A drone's camera housing is split down the middle; this is the half on the tilt motor's side. Datum in mm: tilt axis through x 0, y 0; x aft, y up, z toward the motor, split at z 0.

- Motor flange: 11 diameter, against z 13.3. Two M1.6 screws at y ±3.7; cables leave through its 4 hollow shaft.
- Sensor board: 14 x 14 x 1, upright and square to x, its middle at x -5, y 0, z 0. It must not shift, as it carries the motion sensor.
- Lens: 8 diameter, front at x -16.7.
- Front window: 21 x 13 (both halves together), glued on at x -17.
- Other half: two 1.7 screws enter from its side at x 4.4, y ±3.9.
- Frame behind: keep within 13.5 of the axis there, from 20° nose up to 90° nose down.
- Light enough for a 4 N mm motor. 30,000 a year.

Light weight and a board that cannot move are what matter here. A moulded ABS shell with 1.2 mm walls gives both once the board is glued in, since the ribs that place the board cost nothing extra.

The shell runs from x -17 to 10 and is 19 mm high. Its rear corners are rounded by 5 mm, so they sweep only 11.7 mm from the axis. The nose narrows to a flat that carries the window, with half of the 8 mm lens hole in it.

One rib ahead of the board and two behind take its edge with about 0.01 mm of nominal play. But a 1 mm board varies by about ±0.1 mm, so a thin one is loose between them. A fourth meets the board's side edge, and two blocks guide it above and below. A bead of glue along the ribs must therefore hold the board still.

The side wall has the motor's two screw holes and a 4 mm hole for the cables. Two long bosses behind the board take the closing screws.

The model, in FreeCAD:

```python
"""Camera drive half."""

import math
import FreeCAD as App
import Part
from FreeCAD import Vector

THIN = 1.2  # the shell's walls
RIB = 1.0
FINE_DRAFT = math.tan(math.radians(0.6))  # bosses, ribs, bores
COVE = 0.6
PLAY = 0.2
LEAD_IN = 0.3
SMALL_SCREW = dict(boss=3.7, pilot=1.35)
CAMERA_HALF, CAMERA_H, CAMERA_FRONT, CAMERA_BACK = 13.3, 19, -17, 10  # width from the split, whole height, front and back from the tilt axis
CAMERA_FACE, LENS_D, SENSOR_Y, SENSOR = (21, 13), 8, -5, 14
CAMERA_SCREW = (4.4, 3.9)
GIMBAL_MOTOR = dict(bore=4, screws=3.7)  # two M1.6 on each face


def oblong(width, length, radius=0, x=0, y=0):
    return [(x + i * width / 2, y + j * length / 2, radius) for i, j in ((1, -1), (1, 1), (-1, 1), (-1, -1))]


def shrunk(points, by, least=0.3):
    """An anticlockwise outline of (x, y, corner radius) moved inward; least: the smallest radius left."""
    moved = []
    for before, here, after in zip(points[-1:] + points[:-1], points, points[1:] + points[:1]):
        into, out = (Vector(b[0] - a[0], b[1] - a[1], 0).normalize() for a, b in ((before, here), (here, after)))
        mitre = Vector(-into.y - out.y, into.x + out.x, 0) * (by / (1 + into.dot(out)))
        radius = here[2]
        moved.append((here[0] + mitre.x, here[1] + mitre.y, radius and max(radius - by * math.copysign(1, into.cross(out).z), least)))
    return moved


def outline(points, z):
    """A wire at height z: a polygon with rounded corners."""
    corners = []
    for before, here, after in zip(points[-1:] + points[:-1], points, points[1:] + points[:1]):
        corner, radius = Vector(here[0], here[1], z), here[2]
        if not radius:
            corners.append([corner])
            continue
        back = (Vector(before[0], before[1], z) - corner).normalize()
        ahead = (Vector(after[0], after[1], z) - corner).normalize()
        angle = back.getAngle(ahead) / 2
        reach = radius / math.tan(angle)
        middle = corner + (back + ahead).normalize() * (radius / math.sin(angle) - radius)
        corners.append([corner + back * reach, middle, corner + ahead * reach])
    edges = []
    for corner, following in zip(corners, corners[1:] + corners[:1]):
        if len(corner) == 3:
            edges.append(Part.Arc(*corner).toShape())
        edges.append(Part.LineSegment(corner[-1], following[0]).toShape())
    return Part.Wire(edges)


def stack(points, levels):
    """A drafted block: the outline at each (height, inset) of levels."""
    return Part.makeLoft([outline(shrunk(points, inset), height) for height, inset in levels], True, True)


def rib(points, tip, root):
    """A rib that has this outline at its tip and widens toward its root."""
    return stack(points, [(tip, 0), (root, -abs(root - tip) * FINE_DRAFT)])


def posts(spots, d, tip, root):
    """Round bosses that are d across at the tip and widen toward the root."""
    height = root - tip
    return [Part.makeCone(d / 2, d / 2 + height * FINE_DRAFT, height, Vector(x, y, tip)) for x, y in spots]


def holes(spots, d, start, end):
    return [Part.makeCylinder(d / 2, end - start, Vector(x, y, start)) for x, y in spots]


def pilots(spots, screw, mouth, end):
    """Cored holes in which a screw forms its thread, with a lead-in chamfer at their mouth."""
    d = screw["pilot"] + 0.05
    floor = d / 2 - (end - mouth) * FINE_DRAFT
    profile = [(0, mouth), (d / 2 + LEAD_IN, mouth), (d / 2, mouth + LEAD_IN), (floor, end), (0, end), (0, mouth)]
    face = Part.Face(Part.makePolygon([Vector(x, 0, z) for x, z in profile]))
    pin = face.revolve(Vector(0, 0, 0), Vector(0, 0, 1), 360)
    return [pin.translated(Vector(x, y, 0)) for x, y in spots]


def inside_corners(part, heights):
    """The level edges at these heights at which two faces meet in a sharp corner."""
    found = []
    for edge in part.Edges:
        if not any(all(abs(v.Z - height) < 1e-4 for v in edge.Vertexes) for height in heights):
            continue
        middle = edge.valueAt((edge.FirstParameter + edge.LastParameter) / 2)
        faces = [face for face in part.Faces if any(edge.isSame(e) for e in face.Edges)]
        if len(faces) == 2:
            first, second = (face.normalAt(*face.Surface.parameter(middle)).normalize() for face in faces)
            if first.cross(second).Length > 0.7:
                found.append(edge)
    return found


def camera_block(inset):
    """Half the camera's housing along +z; x is the way that it looks back, y is up."""
    half, face = CAMERA_H / 2, CAMERA_FACE[1] / 2 + 0.8
    side = lambda front, face: [(CAMERA_BACK, -half, 5), (CAMERA_BACK, half, 5), (CAMERA_FRONT + 6, half, 3), (front, face, 1.5), (front, -face, 1.5), (CAMERA_FRONT + 6, -half, 3)]
    levels = [(-bool(inset), CAMERA_FRONT, face, 0), (CAMERA_FACE[0] / 2 + 0.3 - inset / 2, CAMERA_FRONT, face, 0.12), (CAMERA_HALF - inset, CAMERA_FRONT + 2.4, face + 0.3, 1.2)]
    return Part.makeLoft([outline(shrunk(side(front, high), by + inset, least=1 if inset else 0.3), z) for z, front, high, by in levels], True, True)


def lens_opening():
    return Part.makeCylinder((LENS_D + 0.04) / 2, 17, Vector(CAMERA_FRONT - 15, 0, 0), Vector(1, 0, 0))


def camera_screw_spots():
    return [(CAMERA_SCREW[0], side * CAMERA_SCREW[1]) for side in (1, -1)]


def camera_half():
    half = camera_block(0).cut(camera_block(THIN))
    half = half.makeFillet(COVE, inside_corners(half, (CAMERA_FACE[0] / 2 + 0.3 - THIN / 2, CAMERA_HALF - THIN)))
    half = half.cut(lens_opening())
    # the sensor's board is placed between one rib ahead and two behind, and stands on a fourth; glue holds it still
    for side, y, length in ((-1, 0, 4), (1, 5.6, 3.6), (1, -5.6, 3.6)):
        half = half.fuse(stack(oblong(RIB, length, 0, SENSOR_Y + side * (RIB + 0.01), y), [(SENSOR / 2 - 1.2, PLAY), (SENSOR / 2 - 0.8, 0), (CAMERA_HALF - RIB, -0.06)]))
    half = half.fuse(rib(oblong(2, RIB, 0, SENSOR_Y), SENSOR / 2 + 0.02, CAMERA_HALF - RIB))
    for y in (SENSOR / 2 + 0.82, -SENSOR / 2 - 0.82):
        half = half.fuse(rib(oblong(2.6, 1.6, 0, SENSOR_Y, y), SENSOR / 2 - 0.5, CAMERA_HALF - RIB))
    return half


half = camera_half()
for boss in posts(camera_screw_spots(), SMALL_SCREW["boss"], 0, CAMERA_HALF - RIB):
    half = half.fuse(boss)
half = half.removeSplitter()
cuts = pilots(camera_screw_spots(), SMALL_SCREW, 0, 10)
cuts += holes([(0, side * GIMBAL_MOTOR["screws"]) for side in (1, -1)], 1.8, CAMERA_HALF - THIN, CAMERA_HALF)
cuts += holes([(0, 0)], GIMBAL_MOTOR["bore"], CAMERA_HALF - THIN, CAMERA_HALF)
for tool in cuts:
    half = half.cut(tool)

result = half
Part.show(result)
```
